- Covers the back and sides of a robot finger's middle bone. Origin: the bone's own hinge; x across, y to the back, z to the next hinge at 34 mm.
- The bone is 16 mm wide with its back at y = 8 from z = 9.1 to 13.1. From there to z = 31.8 it carries a motor of 8 mm diameter, which reaches y = 8.2. It offers one M1.6 thread at x = −8, y = −2.2, z = 20.
- At the origin the previous bone's fork, 15.2 mm wide, swings by 90°. A sensor 6.8 mm across reaches x = −8.6. Two leads of 0.55 mm run at x = 8 to 8.6, y = 1.2 to 2.4, and must survive a knock.
- At the next hinge, round cheeks of 6.3 mm radius bend 80° toward the palm.
- A soft pad fills the palm side below y = −5.1.
- Neighbouring fingers stand 22 mm apart.
- 800 a year in five-finger hands; no budget for a hard mould.

With no mould to pay for, I print it in PA12, which also allows the undercuts inside. The wall is 0.9 mm and the outside at most 20.2 mm wide, which leaves 1.8 mm between fingers.

A skin this thin needs support. Bosses bear on the bone's sides and two ribs stand 0.1 mm off its back. One countersunk M1.6 screw holds the shell.

Round cheeks of 6.3 mm radius cover the hinge at the origin, with thicker flanks. Inside them a groove reaches x = −8.9 and clears the sensor. On the other side a channel to x = 8.9 takes the leads, and a small stop meets the fork before a knock can crush them. Toward the palm, the finger's rounded side alone would leave 0.5 mm over this channel at y = −5 and nothing at the cheek's edge, which won't print soundly. So I fill the cheek's outside out to x = 9.7 there, which leaves 0.8 mm.

At the far end, hollows of 6.8 mm radius let the next cheeks turn with 0.5 mm of play, and a hood closes the joint's back. A 7 by 2 mm slot crosses the back near the origin.

CAD program (build123d, mm):

```python
"""Middle shell."""

import math
from bisect import bisect
from itertools import accumulate
from build123d import *

FREE_HOLE, HEAD_ROOM = {1.6: 1.8, 2: 2.2, 2.2: 2.4, 3: 3.4, 4: 4.5}, {1.6: 3.2, 2: 4.2, 3: 6}  # by the screw's diameter
MIDDLE_L = 34
FINGER_RANGES = (90, 90, 80)
MOTOR_WALL = 4
LUG_OUT = 5.8
FORK_OUT = 7.6
FRAME_HALF = 8
FLANGE_T = 0.3
SENSOR_D = 6.8
SENSOR_T = 0.7
FINGER_DRIVE = dict(motor="Small", stroke="Middle", link="Middle", hinge="Small", crank=5, swing=90, closed=45, lean=0, offset=3.6, wall=-26.4, side=1, flat=180, sensor=-1, amps=0.4, trip=0.75)
END_DRIVE = FINGER_DRIVE | dict(motor="Fast", stroke="Short", link="Short", crank=4, swing=FINGER_RANGES[2], closed=40, wall=-20.9, amps=0.25, trip=0.5)
FRAME_BACK = 8
SHELL_SCREW_Y = -2.2
SHELL_SCREW_BACK = 14
TIP_FRAME_BACK = 4.2
LEAD_CHANNEL, CHANNEL_X, CHEEK_STOP = (-1.2, 4.2), 8.9, (0.8, 3.6)  # in the cheek that turns over them: y from and to, its floor, and z of the stop inside their bend
SHELL_WALL = 0.9
CHEEK_R = 6.3
CHEEK_GAP = 0.5
CHEEK_FILL_X = 9.7  # outside of the cheek over the leads' channel, toward the palm
PAD_SEAM = -5
SEAM_GAP = 0.1
MIDDLE_ROWS = [(-8, -10, 10, -9.9, 10.2, 2.8), (5, -10, 10, -10, 10.3, 2.8), (17, -10.1, 10.1, -10.2, 10.4, 2.8), (27, -10, 10, -10, 10.2, 2.8), (35, -9.9, 9.9, -9.9, 10, 2.8)]
NAIL_Y = 1.5  # the tips close toward this line
HOOD_Y, HOOD_T = 4, 1.9
FLANK_X, RUN_GAP = 8.3, 0.3  # inside of the thick flanks
RIB_X, RIB_T, TIP_RIB = 3.4, 1.2, (9, 15)  # ribs that rest on the frame
FINGER_SCREW_X = 9.6
BACK_SLOT, BACK_SLOT_Z = (7, 2), 4  # across the back of each middle segment, by its hinge
PROXIMAL_START, MITRE = 6.5, 6.7  # the knuckles are bare
PAD_START = 8.2
LOW = (Align.CENTER, Align.CENTER, Align.MIN)
X = Vector(1, 0, 0)


def polar(r, degrees):
    return r * math.cos(math.radians(degrees)), r * math.sin(math.radians(degrees))


def rod(at, along, d, length, mode=Mode.ADD):
    with Locations(Plane(at, z_dir=along)):
        Cylinder(d / 2, length, align=LOW, mode=mode)


def bore(at, along, d, depth):
    rod(at, along, d, depth, Mode.SUBTRACT)


def sink(at, along, d, to_d):
    """A 90 degree countersink or lead-in."""
    with Locations(Plane(at, z_dir=along)):
        Cone(d / 2, to_d / 2, (d - to_d) / 2, align=LOW, mode=Mode.SUBTRACT)


def slab(xs, ys, zs, mode=Mode.ADD):
    with Locations((min(xs), min(ys), min(zs))):
        Box(abs(xs[1] - xs[0]), abs(ys[1] - ys[0]), abs(zs[1] - zs[0]), align=(Align.MIN,) * 3, mode=mode)


def figure(points, mode=Mode.ADD):
    """A polygon, whichever way round its corners are listed."""
    turn = sum(a[0] * b[1] - a[1] * b[0] for a, b in zip(points, [*points[1:], points[0]]))
    Polygon(*(points if turn > 0 else points[::-1]), align=None, mode=mode)


def section(z, x0, x1, y0, y1, n):
    """A closed outline at height z, from an ellipse (n = 2) to nearly square."""
    left, right, back = n
    fine = []
    for k in range(401):
        c, s = polar(1, 80 + 0.9 * k)
        power = 2 / (back if s > 0 else right if c > 0 else left)
        fine.append(Vector((x0 + x1 + (x1 - x0) * math.copysign(abs(c) ** power, c)) / 2, (y0 + y1 + (y1 - y0) * math.copysign(abs(s) ** power, s)) / 2, z))
    run = [0, *accumulate((b - a).length for a, b in zip(fine, fine[1:]))]
    spots = [(bisect(run, s := run[-1] * k / 28) - 1, s) for k in range(28)]
    points = [fine[i] + (fine[i + 1] - fine[i]) * ((s - run[i]) / (run[i + 1] - run[i])) for i, s in spots]
    return Wire([Edge.make_spline(points, periodic=True, parameters=list(range(29)))])


def body(rows, wall=0, tip=None, count=12):
    """A smooth solid along z through rows, less a wall all round; tip: the height at which it closes in a dome."""
    rows = [(z, x0 + wall, x1 - wall, y0 + wall, y1 - wall, *(n if isinstance(n, tuple) else (n, n, n))) for z, x0, x1, y0, y1, n in rows]
    if tip:
        z, x0, x1, y0, y1, *n = rows[-1]
        for f in (0.93, 0.8, 0.6, 0.4, 0.2, 0.08):
            rows.append((z + (tip - wall - z) * (1 - f**2.2) ** (1 / 2.2), x0 * f, x1 * f, NAIL_Y + (y0 - NAIL_Y) * f, NAIL_Y + (y1 - NAIL_Y) * f, *n))
    steps = [math.hypot(b[0] - a[0], max(abs(v - u) for u, v in zip(a[1:5], b[1:5]))) for a, b in zip(rows, rows[1:])]
    rates = [[(v - u) / h for u, v in zip(a, b)] for a, b, h in zip(rows, rows[1:], steps)]
    slopes = [rates[0], *([2 * p * q / (p + q) if p * q > 0 else 0 for p, q in zip(a, b)] for a, b in zip(rates, rates[1:])), rates[-1]]
    wires = []
    for i in range(count):
        s, k = i * sum(steps) / (count - 1), 0
        while k < len(steps) - 1 and s > steps[k]:
            s, k = s - steps[k], k + 1
        t, h = s / steps[k], steps[k]
        r = [(1 + 2 * t) * (1 - t) ** 2 * a + t * (1 - t) ** 2 * h * p + t * t * (3 - 2 * t) * b + t * t * (t - 1) * h * q for a, b, p, q in zip(rows[k], rows[k + 1], slopes[k], slopes[k + 1])]
        wires.append(section(*r[:5], r[5:]))
    return Solid.make_loft(wires)


def shell_profile(rows, length, seam, cheek):
    """A shell from the side: a round cheek over its own hinge, cut back on the palm side before the next one."""
    with BuildSketch(Plane.YZ) as profile:
        if not cheek:
            start = [(seam, PROXIMAL_START + 1), (16, PROXIMAL_START - 1)]
        elif length:
            start = [(seam, max(3, -0.72 * seam - 0.6)), (0, 0.3), (16, 0.3)]
        else:
            start = [(seam, PAD_START - SEAM_GAP), (PAD_SEAM, PAD_START - SEAM_GAP), (PAD_SEAM, 3), (0, 0.3), (16, 0.3)]
        back, end = rows[-1][4], [(16, 45), (seam, 45)]
        if length:
            end = [(16, length - 2.2), (back + 0.6, length - 2.2), (back - 0.5, length - 0.9), (back - 1.9, length - 0.3), (0, length - 0.3), (-3, length - MITRE), (seam, length - max(MITRE, -0.85 * seam))]
        figure(start + end)
        if cheek:
            Circle(CHEEK_R)
    return profile.sketch


def shell_screw_seat(side, y, z, skin):
    """Hole and countersink for an M1.6 screw whose head lies 0.2 inside x = skin, here 0.6 under the surface."""
    bore((side * 20, y, z), -side * X, HEAD_ROOM[1.6], 20 - skin + 0.1)
    sink((side * (skin - 0.1), y, z), -side * X, HEAD_ROOM[1.6], FREE_HOLE[1.6])
    bore((side * skin, y, z), -side * X, FREE_HOLE[1.6], skin - LUG_OUT + 1)


def shell(rows, length, drive, screw, skin, seam=PAD_SEAM, tip=None, cheek=True, notched=True):
    """drive: the one that lies in it; a tip has none."""
    (side, y, z), grip, wall = screw, FRAME_HALF if drive else LUG_OUT, drive and length + drive["wall"]
    outside, room = body(rows, tip=tip, count=20 if tip else 7), body(rows, SHELL_WALL, tip=tip, count=20 if tip else 7)
    with BuildPart() as hollow:
        add(room)
        for way in (1, -1):  # bosses and ribs that bear on the frame
            for boss_z in (z, wall - 1) if length else (z,):
                bore((way * grip, y, boss_z), way * X, 4.4, 8)
            if cheek:
                slab((way * FLANK_X, way * 20), (-16, 16), (-9, z if length else PAD_START - 1), Mode.SUBTRACT)
            rests_on, along = (FRAME_BACK, (wall - MOTOR_WALL, wall + 5)) if length else (TIP_FRAME_BACK, TIP_RIB)
            slab((way * RIB_X, way * (RIB_X + RIB_T)), (rests_on + SEAM_GAP, 16), along, Mode.SUBTRACT)
        if length:  # a hood closes the back of the open joint
            with BuildSketch(Plane.XY.offset(length - HOOD_T)):
                figure([(-4.4, HOOD_Y), (4.4, HOOD_Y), (6, HOOD_Y + 2.4), (14, HOOD_Y + 2.4), (14, 16), (-14, 16), (-14, HOOD_Y + 2.4), (-6, HOOD_Y + 2.4)])
            extrude(amount=HOOD_T + 3, mode=Mode.SUBTRACT)
    with BuildPart() as cover:
        add(outside)
        if cheek and length:  # fills the rounded side out, so that the leads' channel leaves a wall of 0.8
            slab((FLANK_X, CHEEK_FILL_X), (-CHEEK_R - CHEEK_GAP, 0), (-9, CHEEK_R))
        add(hollow.part, mode=Mode.SUBTRACT)
        extrude(shell_profile(rows, length, seam, cheek), 20, both=True, mode=Mode.INTERSECT)
        if length:  # hollows for the next cheeks
            for way in (1, -1):
                bore((way * 5.2, 0, length), way * X, 2 * (CHEEK_R + CHEEK_GAP), 10)
        slab((-FLANK_X, FLANK_X), (-16, 3.8), (-9, 4.4), Mode.SUBTRACT)  # the fork swings here
        if cheek:  # a groove passes over the angle sensor
            with BuildSketch(Plane.YZ):
                with Locations((0, -5)):
                    SlotCenterToCenter(10, SENSOR_D + 2 * RUN_GAP, rotation=90)
            extrude(amount=-FORK_OUT - FLANGE_T - SENSOR_T - RUN_GAP, mode=Mode.SUBTRACT)
        if cheek and length:  # the leads' channel; a knock lays its stop on the fork, and leaves them 0.9
            slab((LUG_OUT, CHANNEL_X), LEAD_CHANNEL, (-9, z), Mode.SUBTRACT)
            slab((LUG_OUT, CHANNEL_X), (-16, LEAD_CHANNEL[0]), (-9, CHEEK_STOP[0]), Mode.SUBTRACT)
            slab((FRAME_HALF, FLANK_X), (-CHEEK_STOP[1], LEAD_CHANNEL[0]), CHEEK_STOP)
        shell_screw_seat(side, y, z, skin)
        if notched:
            for way in (1, -1):  # two notches show the lugs
                slab((way * 2.6, way * 6.2), (4, 16), (-1, 3), Mode.SUBTRACT)
    return cover.part


plain = shell(MIDDLE_ROWS, MIDDLE_L, END_DRIVE, (-1, SHELL_SCREW_Y, MIDDLE_L - SHELL_SCREW_BACK), FINGER_SCREW_X, notched=False)
with BuildPart() as cover:
    add(plain)
    with BuildSketch(Plane.XZ):
        with Locations((0, BACK_SLOT_Z)):
            SlotOverall(*BACK_SLOT)
    extrude(amount=-16, mode=Mode.SUBTRACT)

result = cover.part
```
